- Closes the right-hand corner of a kiosk substation's housing, seen from outside, between the end doorway and the side wall.
- Datum: the end face, the doorway's middle and the ground.
- The doorway's frame ends 605 mm from the middle. A door post stands right behind the end face from there to 655.
- The side face lies 1200 from the middle. The next wall panel starts 350 behind the end face, with an edge 32 deep.
- The skid's top is at height 100. The roof's underside is at 2420 over the side face and rises 50 over the 1200 to the middle.
- A top rail, 50 x 50, runs just inside the side face, from 2370 to 2420 high.
- A door leaf of about 30 kg and 600 wide hangs on two hinges at the doorway's edge, at heights 370 and 2105.
- Rain, and the public can touch it. There is no money for press tools.
- 80 a year: one for each end of 40 kiosks.

One sheet goes round the corner, so the edge that people touch and rain runs down has no seam. It is 2 mm DC01, laser-cut and folded on standard tools, then painted after welding.

The end face is 595 mm wide and the side face 350. The edge at the doorway stays plain, because the post behind it stiffens it and takes the weld. The far edge has a return of 32 and a lip of 20. The return meets the next panel's edge over its full depth, and the two together make an upright rib.

Return and lip stop at 2370, where the top rail passes; the outer skin runs on to the roof and hides the rail, but for a slot at the joint. There the bend is cut away as well, so the skin stops 4.5 short, and with the next panel's like cut the slot is 9 wide and 50 high. The rail's lower edge is rounded by 8, so the foot of the slot is open to the inside, too wide a gap to trust to a weld between skin and rail. A strip of the same sheet, 9 x 50, must be set in flush with the skin and welded along both sides and across its foot before painting, or rain gets in. The top edge of the end face is cut to the roof's slope.

The door asks little: its hinges pull with 30 x 9.81 x 300 / 1735 = 51 N. Laid flat, the panel fits a sheet of 1000 x 2500.

CAD program (CadQuery, mm):

```python
"""Right corner panel."""

import cadquery as cq

WIDTH = 2400
EAVE, RISE, OVERHANG = 2420, 50, 25
SHEET = 2
BEND = {1.2: 1.5, 2: 2.5, 3: 4, 4: 5}  # inside radius by thickness
FOLD = SHEET + BEND[SHEET]
SKID_H = 100
WALL_D = 32
WALL_LIP = 20  # on each return
CORNER = 350  # the corner panels' leg along the side
BEAM = 50
BEAM_Z = EAVE - BEAM
LUG_TOP = 2600
END_HINGE = 600
GAP = 3


def roof_z(x):
    """The roof's underside."""
    return EAVE + RISE * (1 - abs(x) / (WIDTH / 2))


x, edge = WIDTH / 2, END_HINGE + GAP + SHEET
back = x - WALL_D  # the lip's inner face

# The bent sheet: along the outside, then back along the inside
panel = (
    cq.Workplane("XY", origin=(0, 0, SKID_H))
    .moveTo(edge, 0)
    .lineTo(x - FOLD, 0)
    .tangentArcPoint((x, FOLD), relative=False)
    .lineTo(x, CORNER - FOLD)
    .tangentArcPoint((x - FOLD, CORNER), relative=False)
    .lineTo(back + FOLD, CORNER)
    .tangentArcPoint((back, CORNER - FOLD), relative=False)
    .lineTo(back, CORNER - WALL_LIP)
    .lineTo(back + SHEET, CORNER - WALL_LIP)
    .lineTo(back + SHEET, CORNER - FOLD)
    .tangentArcPoint((back + FOLD, CORNER - SHEET), relative=False)
    .lineTo(x - FOLD, CORNER - SHEET)
    .tangentArcPoint((x - SHEET, CORNER - FOLD), relative=False)
    .lineTo(x - SHEET, FOLD)
    .tangentArcPoint((x - FOLD, SHEET), relative=False)
    .lineTo(edge, SHEET)
    .close()
    .extrude(EAVE + RISE - SKID_H)
)

# The return and its lip stop below the beam
for face, reach in ((x, FOLD), (x - FOLD, WALL_LIP)):
    notch = cq.Workplane("XY", origin=(back, CORNER - reach, BEAM_Z)).box(
        face - back, reach, EAVE + RISE - BEAM_Z, centered=False
    )
    panel = panel.cut(notch)

# The top follows the roof
half = WIDTH / 2 + OVERHANG
above_roof = (
    cq.Workplane("XZ")
    .polyline([(0, roof_z(0)), (half, roof_z(half)), (half, LUG_TOP), (0, LUG_TOP)])
    .close()
    .extrude(CORNER, both=True)
)

result = panel.cut(above_roof)
```
